- One side of the tilting yoke in a small pan-tilt head. It holds the tilt servo and carries the front bracket.
- Datum: the tilt axis, at the plate's inner face.
- Servo: case 12.2 mm wide, from 6.1 mm behind the axis to 16.9 mm ahead. Its tabs seat 5.5 mm outside the datum face, with M2 screws 8.5 mm behind and 19.3 mm ahead.
- Front bracket: a flat leg 24 mm wide on the datum face, its tip 24 mm ahead. M4 holes lie 28, 36 and 44 mm ahead, at mid-height and 8 mm above and below.
- With the servo fitted, a 2 mm driver must reach a screw inside the yoke, 7.5 mm below the axis.
- The fixed base starts 15 mm behind the axis.
- Load: 0.15 N m at stall, and 20 N across the axis when the head is knocked. Pupils should see the mechanism.
- 3,000 a year, used indoors.

The servo's seat sets the thickness at 5.5 mm, and clear acrylic shows what is behind it. The outline, a 23.2 × 12.5 mm window and the M4 holes are laser-cut. The two 2.2 mm tab holes are drilled afterwards.

The plate is 24 mm high, like the bracket's leg, and runs 40 mm ahead of the axis, 4 mm past the middle row of bracket holes. Its tail ends 10 mm behind the axis. There the rear tab hole would keep only 0.4 mm of wall, so a round lug runs on to 12 mm and leaves 2.4 mm.

A 3 mm notch in the window's lower edge lets the driver through beside the servo's case.

At stall the tab screws, 27.8 mm apart, take 5.4 N each. A knock up or down bears mostly on the rear one, which is nearer the axis: it takes 13.9 N of the 20 N, and the front one 6.1 N. The webs between their holes and the window are 1.2 mm, fixed by the servo, so they are tightened lightly.

The part in build123d (millimetres):

```python
"""Servo plate. Plate A, the right side of the yoke: window and two closed tab holes for a 9 g micro servo. +y is up."""

from build123d import *

GRID = 8
MARGIN = 4  # from an edge to the first row of holes
WIDTH = 24  # brackets and thick plates
LEG = 26
THICK = 5.5
PLATE_M4_HOLE = 4.5  # its play lets the yoke's two sides be set in line on the tilt axis
M2_HOLE = 2.2
WINDOW = (23.2, 12.5)  # for a 9 g micro servo's case
SIDE_L = 50
SIDE_TAIL = 10
SIDE_NOSE_R = 3
TAB_LUG = 3.5  # from the near tab screw to the end of the lug that closes its hole
TAB_LUG_R = 5
DRIVER_WAY = 3  # notch through which a driver reaches the lower cheek screw
CHEEK_L = 30
CHEEK_TOP = 19  # above the tilt axis
CHEEK_SCREW_EDGE = 3.5  # from each end of the cheek to its screw
CASE_L = 23
CASE_W = 12.2
CASE_R = 0.6
CASE_MID = (CASE_W - CASE_L) / 2
TAB_PITCH = 27.8
YOKE_SCREW_Y = LEG - MARGIN - GRID
AXIS_Y = YOKE_SCREW_Y - MARGIN + SIDE_L - SIDE_TAIL
CHEEK_SCREWS_AT = (CHEEK_TOP - CHEEK_L + CHEEK_SCREW_EDGE, CHEEK_TOP - CHEEK_SCREW_EDGE)  # below and above the tilt axis
TAB_HOLES = [CASE_MID - TAB_PITCH / 2, CASE_MID + TAB_PITCH / 2]


def side_plate_outline():
    """The tilt axis is the origin, and +x points to the rear."""
    with BuildSketch(mode=Mode.PRIVATE) as outline:
        with Locations((SIDE_TAIL - SIDE_L / 2, 0)):
            Rectangle(SIDE_L, WIDTH)
        fillet(outline.vertices().group_by(Axis.X)[0], SIDE_NOSE_R)
        fillet(outline.vertices().group_by(Axis.X)[-1], SIDE_TAIL)
        with Locations((YOKE_SCREW_Y - AXIS_Y, 0)), GridLocations(0, GRID, 1, 3):
            Circle(PLATE_M4_HOLE / 2, mode=Mode.SUBTRACT)
    return outline.sketch


def servo_window():
    """Window for a 9 g micro servo's case; the output's axis is the origin, and +x the end where the lead leaves."""
    with BuildSketch(mode=Mode.PRIVATE) as outline:
        with Locations((CASE_MID, 0)):
            RectangleRounded(*WINDOW, CASE_R)
    return outline.sketch


with BuildPart() as plate:
    with BuildSketch() as outline:
        add(side_plate_outline())
        with Locations((TAB_HOLES[1] + TAB_LUG - TAB_LUG_R, 0)):
            Circle(TAB_LUG_R)
        fillet(outline.vertices().filter_by_position(Axis.X, TAB_HOLES[1], SIDE_TAIL), TAB_LUG_R)
        add(servo_window(), mode=Mode.SUBTRACT)
        SlotCenterPoint((0, -CASE_W / 2), (0, CHEEK_SCREWS_AT[0]), DRIVER_WAY, mode=Mode.SUBTRACT)
    extrude(amount=THICK)
    with Locations(*[(along, 0, THICK) for along in TAB_HOLES]):
        Hole(M2_HOLE / 2)

result = plate.part
```
